- Job: the base plate of a small two-wheeled teaching robot. It locates both gearboxes and carries castor, sensors and driver board.
- Datum: middle of the wheel axis in plan, x forward, y left, mm.
- Gearboxes stand on top. Each has two dowels, 3.85 across and 1.6 long, at x = -4.5 and 24.5, y = ±51. Toe must stay within 0.5 degrees.
- M3 bolts to the deck above: (-6, ±37) and (37, ±47.5).
- Castor below: flange 35 across, three M3 bolts on a 27 circle about (65, 0), one straight ahead.
- Sensor boards: one M3 bolt each at (93.5, ±52.5).
- Nose block: 2.2 screws from below at (88, 4.5) and (94, 4.5).
- Driver board on top: x 48 to 86, y 9 to 56, on foam pads 3 thick that lift it over a castor bolt's head.
- Tyres' inner faces: y = ±64.5.
- Load: 20 N upward at one wheel. Mass: 65 g at most.
- 1,000 a year, used in dry rooms.

The plate has to hold two gearboxes true and stay under 65 g. I mill it from 3 mm phenolic laminate: 108 x 116 x 3 mm at 1.36 g/cm³ is 51 g. The same plate in aluminium is 101 g.

It runs from x = -11 to 97 and is 116 wide. That covers every bolt and leaves 6.5 to each tyre. The corners have a 2 mm radius.

The dowel holes are blind, 4 across and 1.8 deep, so the 1.6 dowels never bottom and 1.2 of sheet stays behind them. With 0.15 play over 29 between holes, toe is held to 0.3 degrees.

All nine M3 holes are 3.2 and the two block screws pass through 2.4. The holes are all round and open to one face, so the sheet is machined from that side without turning it over. At 1,000 a year a milling program costs less than a press tool or a mould.

CAD program (build123d, mm):

```python
"""Lower deck."""

from math import cos, radians, sin
from build123d import *

SCREW_HOLE_D = 2.4
BOX_Y = 43
SPLIT = 8
DOWELS_X = (-4.5, 24.5)
DOWEL_HOLE_D = 4
DOWEL_HOLE_L = 1.8
DECK_REAR, DECK_FRONT, DECK_W, DECK_T, DECK_R = -11, 97, 116, 3, 2
FRONT_BOLTS = [(37, side * 47.5) for side in (-1, 1)]
REAR_BOLTS = [(-6, side * 37) for side in (-1, 1)]
CLAMP_BOLTS = FRONT_BOLTS + REAR_BOLTS
DOWEL_HOLES = [(x, side * (BOX_Y + SPLIT)) for side in (-1, 1) for x in DOWELS_X]  # blind, in the decks' inner faces
SHADE_X = 85
SHADE_T = 3
BLOCK_L, BLOCK_W = DECK_FRONT - SHADE_X, 6  # the nose block: it stands left of an upright card shade on the middle line, carries it, and holds this deck and the one above apart
BLOCK_AT = (SHADE_X + BLOCK_L / 2, (SHADE_T + BLOCK_W) / 2)
BLOCK_SCREW_PITCH = 6
BLOCK_SCREWS = [(BLOCK_AT[0] + way * BLOCK_SCREW_PITCH / 2, BLOCK_AT[1]) for way in (-1, 1)]
BOLT_HOLE_D = 3.2
CASTOR_X, CASTOR_PCD = 65, 27
CASTOR_BOLTS = [(CASTOR_X + CASTOR_PCD / 2 * cos(radians(a)), CASTOR_PCD / 2 * sin(radians(a))) for a in (0, 120, 240)]
SENSOR_BOLTS = [(93.5, side * 52.5) for side in (-1, 1)]
holes = [(BOLT_HOLE_D, CLAMP_BOLTS + CASTOR_BOLTS + SENSOR_BOLTS), (SCREW_HOLE_D, BLOCK_SCREWS)]

with BuildPart() as part:
    with BuildSketch():
        with Locations(((DECK_REAR + DECK_FRONT) / 2, 0)):
            RectangleRounded(DECK_FRONT - DECK_REAR, DECK_W, DECK_R)
        for diameter, places in holes:
            with Locations(places):
                Circle(diameter / 2, mode=Mode.SUBTRACT)
    extrude(amount=DECK_T)
    with Locations(Plane.XY.offset(DECK_T)), Locations(DOWEL_HOLES):
        Hole(DOWEL_HOLE_D / 2, DOWEL_HOLE_L)

result = part.part
```
